In a toy robot's gearbox, this gear takes the drive from an upright motor round a right angle and on to a spur wheel. Datum: the point where motor axis and gear shaft cross; z runs along the gear shaft.

- Motor pinion: acetal, 8 teeth, module 0.5, tip radius 2.5 mm, teeth 6.4 to 11.4 mm from the gear shaft. Ratio 3.5.
- Driven wheel: acetal, 35 teeth, module 0.5, shift -0.3, centres 11 mm apart, from z = 4.55 to 6.55.
- Fixed steel shaft, 2 mm.
- A wall at z = 1.2 stops the gear on one side. On the other a fixed post, 2.6 mm across, ends at z = 4.25, 6.6 mm from the shaft, near the pinion.
- Room up to z = 9.2, where another gear passes.
- About 3,100 rpm, both ways, greased.
- Worst load, a leg stopped at speed: about 11 mN·m.
- 200,000 a year.

A ratio of 3.5 on 8 teeth asks for 28 teeth, whose pitch radius at module 0.5 is 7 mm. They stand on the face of a 16 mm disc, from 6.7 to 7.9 mm out, and reach from z = 2.75 to 1.65. That leaves 0.2 mm over the pinion's tips.

The mesh pushes the disc away from the pinion. Its back therefore lies at z = 4.2, only 0.05 mm from the post, which keeps the teeth engaged. A hub reaches to 0.1 mm from the wall.

Centres of 11 mm and a 35-tooth wheel leave 9 teeth for the spur gear, shifted by +0.3. It carries about 4.8 N over 2 mm of wheel: 4.8 / (2 × 0.5 × 0.3) = 16 MPa.

I mould both gears as one piece in nylon, since both mates are acetal and unlike plastics wear each other less. The mould parts on the disc's rim. The 2.1 mm bore is narrowest there and opens both ways, so its core pins draw freely.

The model, in build123d:

```python
"""Crown gear."""

import math
from build123d import *

DRAFT = 1
LONG_DRAFT = 0.6  # tall bosses and deep cores
LEAD = 0.3  # lead-in chamfers
SLOPE = math.tan(math.radians(LONG_DRAFT))
MODULE = 0.5
CROWN_TEETH = 28
BACKLASH = 0.08
CROWN_SMALL = (9, 0.3, MODULE)
SHAFT_D = 2
SHAFT_PLAY = 0.1
CROWN_TIP_X, CROWN_ROOT_X, CROWN_BACK_X, CROWN_END_X = 1.65, 2.75, 4.2, 8.4
GEAR_FLOAT = 0.1
SPINE_T = 2.4


def flat(*points):
    return Face(Wire.make_polygon(points))


def slab(face, z0, z1, draft=0.0):
    """The face laid at z0 and drawn to z1; with draft it narrows on the way."""
    face, way = Pos(0, 0, z0) * face, Vector(0, 0, z1 - z0)
    if not draft:
        return Solid.extrude(face, way)
    return Solid.extrude_taper(face if face.normal_at().dot(way) > 0 else -face, way, draft)


def turned(profile, at=(0, 0)):
    """The profile (radius, z) revolved about Z through at."""
    return Pos(at[0], at[1]) * Solid.revolve(flat(*[(r, 0, z) for r, z in profile]), 360, Axis.Z)


def boss(d, root, end, at=(0, 0), draft=DRAFT):
    """A drafted round boss, or the core of a hole, d across at its free end."""
    return turned([(0, root), (d / 2 + abs(end - root) * math.tan(math.radians(draft)), root), (d / 2, end), (0, end)], at)


def bearing(d, mouth, end, at=(0, 0), waist=None):
    """A through hole that is d across at its waist, or else at its end, and opens by the draft from there to a lead-in at its mouth."""
    way, waist = math.copysign(1, end - mouth), end if waist is None else waist
    r = lambda z: d / 2 + abs(z - waist) * SLOPE
    return turned([(0, mouth), (r(mouth) + LEAD, mouth), (r(mouth + way * LEAD), mouth + way * LEAD), *[(r(z), z) for z in dict.fromkeys((waist, end))], (0, end)], at)


def gear(teeth, shift, module):
    """Involute teeth at 20 degrees with round roots, the first on X; each flank is one arc"""
    pitch, pressure = module * teeth / 2, math.radians(20)
    base, tip, foot, root = pitch * math.cos(pressure), *(pitch + module * (shift + height) for height in (0.95, -0.95, -1.25))
    roll = lambda a: math.tan(a) - a
    half = lambda r: (math.pi / 2 + 2 * shift * math.tan(pressure) - BACKLASH / module) / teeth + roll(pressure) - roll(math.acos(min(base / r, 1)))
    spot = lambda r, k, side: Vector(r, 0).rotate(Axis.Z, 360 * k / teeth + side * math.degrees(half(r)))
    edges = []
    for k in range(teeth):
        edges += [Edge.make_three_point_arc(*(spot(r, k, -1) for r in (foot, (foot + tip) / 2, tip))), Edge.make_line(spot(tip, k, -1), spot(tip, k, 1)),
                  Edge.make_three_point_arc(*(spot(r, k, 1) for r in (tip, (foot + tip) / 2, foot))),
                  Edge.make_three_point_arc(spot(foot, k, 1), spot(root, k + 0.5, 0), spot(foot, k + 1, -1))]
    return Face(Wire(edges))


def cut(*tools):
    add(list(tools), mode=Mode.SUBTRACT)


inner, outer, hub = 6.7, 8, SPINE_T / 2 + GEAR_FLOAT
flank = lambda r, root: Wire.make_polygon([(r, -root / 2, CROWN_ROOT_X), (r, root / 2, CROWN_ROOT_X), (r, 0.21, CROWN_TIP_X), (r, -0.21, CROWN_TIP_X)])
tooth = Solid.make_loft([flank(inner, 1.08), flank(outer - 0.1, 1.4)], ruled=True)
with BuildPart() as crown:
    add(boss(2 * outer, CROWN_ROOT_X, CROWN_BACK_X, draft=0))
    with PolarLocations(0, CROWN_TEETH):
        add(tooth)
    add(boss(4.4, CROWN_ROOT_X, hub))
    add(slab(gear(*CROWN_SMALL), CROWN_BACK_X, CROWN_END_X))
    cut(bearing(SHAFT_D + SHAFT_PLAY, hub, CROWN_END_X, waist=(CROWN_ROOT_X + CROWN_BACK_X) / 2))

result = crown.part
```
